This arm carries one rotor of a folding quadcopter and is also a landing leg. Datum: the vertical hinge axis; x runs to the motor, z = 0 is the hub's top.

- Hinge post 3.8 mm; lower seat at z −6.2.
- Fold 118°. Body stops at y 8.66 (open) and −1.66 (folded). When folded, the body's floor lies under the arm at z −6.5 up to x 15.5, and its shell over the arm at z 0.2 up to x 17.3.
- A sprung nose, radius 1.5 mm, presses on the 12 mm hub with 5 N, from 148° round the axis when open and 266° when folded. It must hold the arm to its stop.
- Motor axis x 79, y 3.5; seat z −1.8; base 15 mm, with a 3.8 mm lead notch toward the hinge; M1.6 screws 4.8 mm either side in y. The 18 mm bell turns above z 0.5, and the shaft's end stands 0.4 mm below the seat. Three 0.8 mm leads pass through the hub.
- Cover plate seats at z −5, on 1.4 mm screws 17 and 48 mm from the motor.
- Floor at z −42.5.
- Up to x 60, stay above z −10.7.
- Thrust 0.65 N, motor reaction 0.014 N m.
- 100,000 a year.

The leads need a path and the arm must be light, so it is an open channel, moulded in ABS over a core from below: 10 mm wide, 10.3 mm deep, 1 mm walls and a ridged roof. That leaves 0.16 mm to each stop at the top, of which the draft takes up about 0.1 mm lower down. Near the hinge the depth drops to 6.2 mm, to meet the lower seat. From x 36.5 to 57.5 a notch from below leaves 6 mm, where thrust bends the arm by at most 0.65 × 42.5 = 28 N mm.

Thrust bends the root by 0.65 × 79 = 51 N mm. The shallow channel has a section modulus of about 18 mm³, so roughly 3 MPa, little for ABS. The hub's corners will see more, so webs tie its sleeve to the walls, and a spine runs on from it to the cover's nearer boss. A curved slot in the hub's roof lets the leads out.

The hub's notches lie at 145° and 269°, 3° beyond where the nose stands, so the nose keeps pushing the arm against its stop. Ribs centre the motor's base. The leg is hollow, open into the cup, and reaches the floor.

The model, in CadQuery:

```python
"""Front right arm."""

import math
import cadquery as cq

WALL = 1.1
RIB = 1.2
DRAFT = 1
PLAY = 0.2  # between pieces that move on each other
SIDES = (1, -1)

SMALL_SCREW_PILOT, SMALL_SCREW_BOSS = 1.1, 3.2
MOTOR_SCREW_CLEAR = 1.8  # ISO 7045

ARM_TOP = 42.5  # height of the side walls' upper edge
ARM_ANGLE = -32  # of the open left arm, from the drone's cross axis; minus is toward the nose
ARM_L = 79  # hinge to motor
ARM_STEP = 61  # motor to the roof's end
ARM_RAMP = 59.5  # motor to where the full depth ends
ARM_NOTCH = 21.5  # motor to the notch
FOLDED = 86  # a folded arm's angle from the cross axis
ARM_W, ARM_DEPTH = 10, 10.3
ARM_OFFSET, ARM_WALL = 3.5, 1  # the arm runs beside its hinge
RIDGE_H, RIDGE_FROM_MIDDLE, STEP_SKEW = 2.7, 1.7, 3
TONGUE_DEPTH, RAMP_RUN = 6.2, 4
NOTCH_L, NOTCH_TOP, NOTCH_R = 21, -6, 2
HUB_D = 12
HUB_ROOM_D = 9
SLEEVE_D = 6.1
PIVOT_D = 3.8
WIRE_SLOT = (190, 226)  # degrees round the hub; it faces the body at half the fold
DEEP_WEBS, SHALLOW_WEBS, SHALLOW_DEPTH = (62, 112, 155), (262, 318), 2.4  # degrees round the hub; the leads pass under the shallow ones
SPINE_T = 1.4
SPINE_KNEE = 11
DETENT_R, DETENT_DEPTH, PAST_STOP = 1.6, 0.55, 3  # a notch lies past each stop, so that the spring holds the arm against it
CUP_D, CUP_TOP, MOTOR_SEAT, CUP_BLEND = 19, 0.2, -1.8, 2.5
OUTLET_W, OUTLET_FROM, OUTLET_TO = 3.8, 3.9, 5.9  # for the motor's leads, from its axis
PILOT_RIBS, PILOT_H = (62, 130, 230, 298), 1.4  # degrees round the motor's base
LEG_TOP = [(1.9, -6.2, 1.4), (6.9, -6.2, 2), (9.3, -1.5, 5), (8.5, 3.4, 1.6), (1.9, 3.4, 1.4)]  # from the motor's axis
LEG_TIP = [(2.3, -5.8, 1.4), (5.5, -5.8, 1.4), (6.7, -3.3, 2), (6.3, -0.4, 1.4), (2.3, -0.4, 1.4)]
COVER_SCREWS = (17, 48)
BELL_D = 18
BASE_D = 15
TUBE_D = 5.6
MOTOR_PITCH = 9.6


def tan(angle):
    return math.tan(math.radians(angle))


def polar(radius, angle):
    return radius * math.cos(math.radians(angle)), radius * math.sin(math.radians(angle))


def outline(corners, plane, inset=0.0):
    """A closed wire through anticlockwise corners (x, y, radius), moved in by inset."""
    spots, turns = [cq.Vector(c[0], c[1]) for c in corners], []
    for k, spot in enumerate(spots):
        come, go = (spot - spots[k - 1]).normalized(), (spots[(k + 1) % len(spots)] - spot).normalized()
        bend = math.atan2(come.cross(go).z, come.dot(go))
        inward = cq.Vector(0, 0, 1).cross(come + go).normalized()
        spot, sense = spot + inward * (inset / math.cos(bend / 2)), math.copysign(1, bend)
        radius = corners[k][2] and max(corners[k][2] - sense * inset, 0.2)
        run = radius * math.tan(abs(bend) / 2)
        turns.append((spot - come * run, spot + inward * (sense * radius * (1 / math.cos(bend / 2) - 1)), spot + go * run))
    wire = plane.moveTo(turns[0][0].x, turns[0][0].y)
    for k, (start, middle, end) in enumerate(turns):
        if corners[k][2]:
            wire = wire.threePointArc(middle, end)
        following = turns[(k + 1) % len(turns)][0]
        wire = wire.lineTo(following.x, following.y)
    return wire.close()


def level(z):
    return cq.Workplane("XY", origin=(0, 0, z))


def tapered(corners, z0, z1, inset0=0.0, inset1=0.0):
    """A solid from one outline at two heights."""
    return cq.Solid.makeLoft([outline(corners, level(z0), inset0).val(), outline(corners, level(z1), inset1).val()], True)


def rectangle(x0, x1, y0, y1):
    return [(x0, y0, 0), (x1, y0, 0), (x1, y1, 0), (x0, y1, 0)]


def rib(x0, x1, y0, y1, root, tip):
    """A drafted rib or pocket, with these sizes at its tip."""
    return tapered(rectangle(x0, x1, y0, y1), root, tip, -abs(tip - root) * tan(DRAFT))


def post(at, root, tip, d):
    """A drafted boss or cored hole, d across at its tip."""
    height = abs(tip - root)
    return cq.Solid.makeCone(
        d / 2 + height * tan(DRAFT), d / 2, height, cq.Vector(*at, root), cq.Vector(0, 0, math.copysign(1, tip - root))
    )


def pin(at, z0, z1, d):
    """A plain cylinder or hole."""
    return cq.Solid.makeCylinder(d / 2, abs(z1 - z0), cq.Vector(*at, min(z0, z1)))


def web(start, end, root, tip, thickness):
    """A drafted rib from one place to another."""
    start = cq.Vector(start)
    run = cq.Vector(end) - start
    upright = rib(0, run.Length, -thickness / 2, thickness / 2, root, tip)
    return upright.moved(cq.Location(start, cq.Vector(0, 0, 1), math.degrees(math.atan2(run.y, run.x))))


def long_profile(corners, half_width):
    """A solid across y from (x, z, radius) corners."""
    return outline(corners, cq.Workplane("XZ", origin=(0, half_width, 0))).extrude(2 * half_width)


def tongue_plan(end):
    outer, inner = ARM_OFFSET + ARM_W / 2, ARM_OFFSET - ARM_W / 2
    return [(2.9, -5.1, 0), (9.5, inner, 6), (end, inner, 0), (end, outer, 0), (3, outer, 2), (-2.9, 5.1, 0)]


def cup_blend():
    """The flare between the arm's sides and its cup."""
    half = [(-14, ARM_W / 2 - 0.15, 0), (-9.4, ARM_W / 2 + 0.05, CUP_BLEND), (-5.6, ARM_W / 2 + 2.4, 0)]
    return [(ARM_L + x, ARM_OFFSET + s * y, r) for s, row in ((-1, half), (1, half[::-1])) for x, y, r in row]


def arm_roof(inset):
    """The ridged top of an arm, which ends in a slanting step."""
    start, half = ARM_L - ARM_STEP + 2.5 * inset, ARM_W / 2 - inset
    corners = [
        (STEP_SKEW / 2, ARM_OFFSET - half, -inset),
        (-STEP_SKEW / 2, ARM_OFFSET + half, -inset),
        (1.6, ARM_OFFSET - RIDGE_FROM_MIDDLE, RIDGE_H - 1.2 * inset),
    ]
    end = ARM_L - (CUP_D / 2 + inset if inset else 5)
    return cq.Solid.makeLoft(
        [
            cq.Wire.makePolygon([cq.Vector(start + x, y, z) for x, y, z in corners], close=True),
            cq.Wire.makePolygon([cq.Vector(end, y, z) for x, y, z in corners], close=True),
        ],
        True,
    )


def arm_cutouts():
    """What is open under an arm: below its tongue, and the long notch."""
    ramp, notch, low = ARM_L - ARM_RAMP, ARM_L - ARM_NOTCH, -ARM_DEPTH - RAMP_RUN
    tongue = [(-30, low, 0), (ramp + RAMP_RUN, low, 0), (ramp - RAMP_RUN, -TONGUE_DEPTH, 0), (-30, -TONGUE_DEPTH, 0)]
    gap = [(notch - NOTCH_L - 0.3, low, 0), (notch + 0.3, low, 0), (notch - 0.2, NOTCH_TOP, NOTCH_R), (notch - NOTCH_L + 0.2, NOTCH_TOP, NOTCH_R)]
    return [long_profile(tongue, 40), long_profile(gap, 40)]


def arm_room(inset):
    """An arm's channel with the hollows of hub and cup, inset from the outside."""
    cup, low = (ARM_L, ARM_OFFSET), -ARM_DEPTH - 1
    deck_under = MOTOR_SEAT - WALL * inset / ARM_WALL
    return (
        cq.Workplane(obj=tapered(tongue_plan(ARM_L - CUP_D / 2), low, -inset, inset + (low + inset) * tan(DRAFT), inset))
        .union(arm_roof(inset))
        .union(post((0, 0), low, -inset, HUB_D - (HUB_D - HUB_ROOM_D + 0.1) * inset / ARM_WALL))
        .union(post(cup, low, deck_under, CUP_D - 2 * inset))
        .union(rib(ARM_L - CUP_D, ARM_L, ARM_OFFSET - ARM_W / 2 + inset + 0.1, ARM_OFFSET + ARM_W / 2 - inset - 0.1, low, deck_under))
    )


def leg(inset):
    """The leg under a front cup; with an inset, its hollow, which is open to the top."""
    rows = [(LEG_TIP, -ARM_TOP + 1.5 * inset, 0), (LEG_TOP, -ARM_DEPTH, 0), (LEG_TOP, MOTOR_SEAT + (0.1 if inset else -0.2), -0.15)]
    upright = cq.Solid.makeLoft([outline(corners, level(z), inset + more).val() for corners, z, more in rows], True)
    return upright.moved(cq.Location(cq.Vector(ARM_L, ARM_OFFSET, 0)))


def make_bosses():
    deep, knee = NOTCH_TOP + ARM_WALL, (SPINE_KNEE, ARM_OFFSET)
    bosses = cq.Workplane()
    # Webs tie the sleeve to the hub's walls; a spine runs on to the cover's first boss, and a cross web backs the stop
    for angles, tip in ((DEEP_WEBS, deep), (SHALLOW_WEBS, -SHALLOW_DEPTH)):
        for angle in angles:
            bosses = bosses.union(web(polar(SLEEVE_D / 2 - 0.4, angle), polar(HUB_D, angle), 0, tip, ARM_WALL))
    bosses = (
        bosses.union(web((SLEEVE_D / 2 - 0.6, 0.5), knee, 0, deep, SPINE_T))
        .union(web((SPINE_KNEE - 0.3, ARM_OFFSET), (ARM_L - COVER_SCREWS[-1], ARM_OFFSET), RIDGE_H, deep, ARM_WALL - 0.1))
        .union(web((SPINE_KNEE - 0.6, ARM_OFFSET - 0.2), (SPINE_KNEE - 0.6, ARM_W), 0, deep, ARM_WALL))
    )
    for x in COVER_SCREWS:
        bosses = bosses.union(post((ARM_L - x, ARM_OFFSET), RIDGE_H, deep, SMALL_SCREW_BOSS))
        bosses = bosses.cut(pin((ARM_L - x, ARM_OFFSET), NOTCH_TOP, -0.2, SMALL_SCREW_PILOT))
    return bosses.intersect(arm_room(ARM_WALL / 2))


def make_arm():
    """The hand that lies on the +y side of its hinge."""
    cup = (ARM_L, ARM_OFFSET)
    link = (
        cq.Workplane(obj=tapered(tongue_plan(ARM_L), -ARM_DEPTH, 0, -ARM_DEPTH * tan(DRAFT)))
        .union(arm_roof(0))
        .union(post((0, 0), -ARM_DEPTH, 0, HUB_D - 0.2))
        .union(post(cup, -ARM_DEPTH, CUP_TOP, CUP_D))
        .union(tapered(cup_blend(), -ARM_DEPTH, 0, -ARM_DEPTH * tan(DRAFT)))
        .cut(arm_room(ARM_WALL))
    )
    for cutout in arm_cutouts():
        link = link.cut(cutout)
    link = (
        link.cut(post(cup, RIDGE_H + 1, CUP_TOP, BELL_D + 0.8))
        .cut(post(cup, CUP_TOP, MOTOR_SEAT, CUP_D - 2 * ARM_WALL - 0.1))
        .union(leg(0))
        .cut(leg(ARM_WALL))
    )

    # Motor seat: room for the shaft's end, screws and the way for the leads
    under = MOTOR_SEAT - WALL
    link = link.cut(pin(cup, under - 0.3, MOTOR_SEAT, TUBE_D - 1.8))
    for side in SIDES:
        link = link.cut(pin((ARM_L, ARM_OFFSET + side * MOTOR_PITCH / 2), under, MOTOR_SEAT, MOTOR_SCREW_CLEAR))
    outlet = rectangle(ARM_L - OUTLET_TO, ARM_L - OUTLET_FROM, ARM_OFFSET - OUTLET_W / 2, ARM_OFFSET + OUTLET_W / 2)
    link = link.cut(tapered(outlet, under, MOTOR_SEAT))

    # Ribs centre the motor's base, and a key in its lead notch clocks it
    for angle in PILOT_RIBS:
        start, end = (cq.Vector(*cup) + cq.Vector(*polar(radius, angle)) for radius in (BASE_D / 2 + 0.08, CUP_D / 2 - 0.6))
        link = link.union(web(start, end, MOTOR_SEAT - 0.1, MOTOR_SEAT + PILOT_H, RIB))
    link = link.union(
        web((ARM_L - OUTLET_TO - 0.1, ARM_OFFSET), (ARM_L - CUP_D / 2 + 0.6, ARM_OFFSET), MOTOR_SEAT - 0.1, MOTOR_SEAT + PILOT_H, OUTLET_W - 0.2)
    )
    link = link.union(make_bosses())

    # Hub: sleeve, wire slot and a detent notch for each end of the fold
    link = link.union(post((0, 0), -ARM_WALL / 2, -TONGUE_DEPTH, SLEEVE_D))
    link = link.cut(post((0, 0), 0, -TONGUE_DEPTH, PIVOT_D + PLAY))
    first, last = WIRE_SLOT
    middle, half = (SLEEVE_D + HUB_ROOM_D) / 4, ((HUB_ROOM_D - SLEEVE_D) / 2 - 0.3) / 2
    inner, outer = middle - half, middle + half
    wire_slot = (
        cq.Workplane("XY")
        .moveTo(*polar(outer, first))
        .threePointArc(polar(outer, (first + last) / 2), polar(outer, last))
        .tangentArcPoint(polar(inner, last), relative=False)
        .threePointArc(polar(inner, (first + last) / 2), polar(inner, first))
        .tangentArcPoint(polar(outer, first), relative=False)
        .close()
        .extrude(-ARM_WALL)
    )
    link = link.cut(wire_slot)
    for angle in (180 - abs(ARM_ANGLE) - PAST_STOP, 180 + FOLDED + PAST_STOP):
        link = link.cut(post(polar(HUB_D / 2 - DETENT_DEPTH + DETENT_R, angle), 0, -TONGUE_DEPTH, 2 * DETENT_R))
    return link


result = make_arm()
```
